- Covers a ring of countersunk M3 screws near each end of a robot's forearm, and keeps dust and splashes out of their heads.
- Seat: a groove round the Ø74 tube, 7.2 mm wide, with a floor of Ø73. The screws' countersinks are Ø6.4 and lie in the middle of the floor.
- It is put on over the end of the tube before the joint is closed, waits beside the groove, and is rolled over the screws last. A fitter must be able to roll it away again and reuse it.
- Nothing but its own grip may hold it.
- Indoors, with wiping and coolant splashes. People may touch it.
- 1,200 a year.

A ring that must stretch over a Ø74 tube, grip by itself and come off again wants to be rubber. It is NBR, compression moulded as a closed ring, since a joint in it would be the first place to open. EPDM ages better in sunlight, but it swells in the mineral oil that most coolants carry, and a ring that grows by 1.1 % has lost its grip. NBR withstands that oil, and indoors it sees little sun.

The bore is Ø72.2 on a seat of Ø73, a stretch of 1.1 %, which holds it in the groove. It is 7.2 mm wide, like the groove, and covers the Ø6.4 countersinks with 0.4 mm on each side. A ring of 6.8 mm would drop in more easily, but it could lie 0.2 mm to one side, against the groove's wall, and then nothing would be left over the countersinks' other edge to keep splashes out. At the groove's full width it has no room to wander, and rubber gives way if it comes out a little wider.

With 1.2 mm of thickness in a groove 0.5 mm deep it stands about 0.7 mm proud, where a thumb can start to roll it. Its outer edges are chamfered by 0.5 mm. Two fine grooves, 0.25 mm deep, run round the outside.

The part in CadQuery (millimetres):

```python
"""Forearm ring, compression moulded in NBR."""

import cadquery as cq

EDGE = 0.5  # lead-in chamfer
BAND_STRETCH = 0.01  # a band's bore is moulded this share smaller than its seat
BAND_GROOVE_WIDTH, BAND_GROOVE_DEPTH = 0.8, 0.25  # two run round each band

RING_WIDTH = 7.2  # of the groove, wide enough for the countersink to enter
RING_SEAT_D = 73

seat_d = RING_SEAT_D
d = 74.6
width = RING_WIDTH  # fills the groove, so that it can't wander off the countersinks

r = round(seat_d * (1 - BAND_STRETCH) / 2 - 0.05, 1)
ring = (
    cq.Workplane("XY")
    .circle(d / 2)
    .extrude(width / 2, both=True)
    .faces("|Z")
    .edges()
    .chamfer(EDGE)
    .faces(">Z")
    .workplane()
    .hole(2 * r)
)
for z in (-width / 6, width / 6):
    vee = [(d / 2, z - BAND_GROOVE_WIDTH / 2), (d / 2 - BAND_GROOVE_DEPTH, z), (d / 2, z + BAND_GROOVE_WIDTH / 2)]
    groove = (
        cq.Workplane("XZ")
        .polyline([(d, z - BAND_GROOVE_WIDTH / 2), *vee, (d, z + BAND_GROOVE_WIDTH / 2)])
        .close()
        .revolve(360, (0, 0), (0, 1))
    )
    ring = ring.cut(groove)

result = ring
```
